Motor leads run in a channel inside a rover's suspension arm. At two places in each channel the lead must be held and the channel closed against dust. Each place is a pocket 5 mm long and 9.4 mm wide, with corners of 1.7 mm radius, in a channel 7 mm wide. With the channel's floor as datum, the lid closes it at a height of 9 mm, and the lead's axis lies 3 mm up, in the middle of the width.

The lead is a soft braided bundle about 4.4 mm thick. It has plugs on both ends already, and the piece must go on afterwards by hand, from the lid side. The lead does not move here, but it must not creep along when the joint beyond it twists it by 20° each way. The rover works in abrasive dust and full sun. Make sixteen a year.

With the plugs already on, the piece has to open sideways. I use a soft block with a 4.4 mm hole and a 0.4 mm slit from the hole to the floor side, so it pushes down over the lead.

The pocket then does the closing. The block is 10 mm wide for a 9.4 mm pocket, and that 0.6 mm of squeeze is more than the slit. It is 9.8 mm high under a lid at 9 mm, so it also presses on floor and lid, and it grips the bundle. Rubber gives way but keeps its volume: what the squeeze and the pocket's round corners displace bulges into the 7 mm channel at both ends. The hole sits 1.5 mm off centre, toward the floor, to meet the lead's axis.

Silicone stays soft in heat and cold. Every feature runs straight through the 5 mm thickness, so I laser-cut it from 5 mm sheet; sixteen a year would not pay for a mould.

CAD program (OpenSCAD, mm):

```openscad
// Grommet.
//
// The origin is the middle of one face of the sheet, 4.5 mm above the channel's floor once fitted, and +Y points to the floor.
// ROCKER_AT is the arm's face on the lid side; the places counted from it also rise toward the floor.

$fn = 96;

ROCKER_AT = 135;
CHANNEL_DEPTH = 10;
LID_THICK = 1;
GROMMET = [10, 9.8, 5];
GROMMET_CORNER = 0.8;
GROMMET_BORE = 4.4;
GROMMET_SLIT = 0.4;
GROMMET_AT = ROCKER_AT + (LID_THICK + CHANNEL_DEPTH) / 2;
LEAD_AT = GROMMET_AT + 1.5;  // the leads lie near the floor, which eases their bend into the arm's hollow joint

module rounded_rectangle(x, y, r) {
    offset(r = r)
        square([x - 2 * r, y - 2 * r], center = true);
}

module grommet() {
    linear_extrude(height = GROMMET[2])
        difference() {
            rounded_rectangle(GROMMET[0], GROMMET[1], GROMMET_CORNER);
            translate([0, LEAD_AT - GROMMET_AT]) {
                circle(d = GROMMET_BORE);
                translate([-GROMMET_SLIT / 2, 0])
                    square([GROMMET_SLIT, GROMMET[1]]);
            }
        }
}

grommet();
```
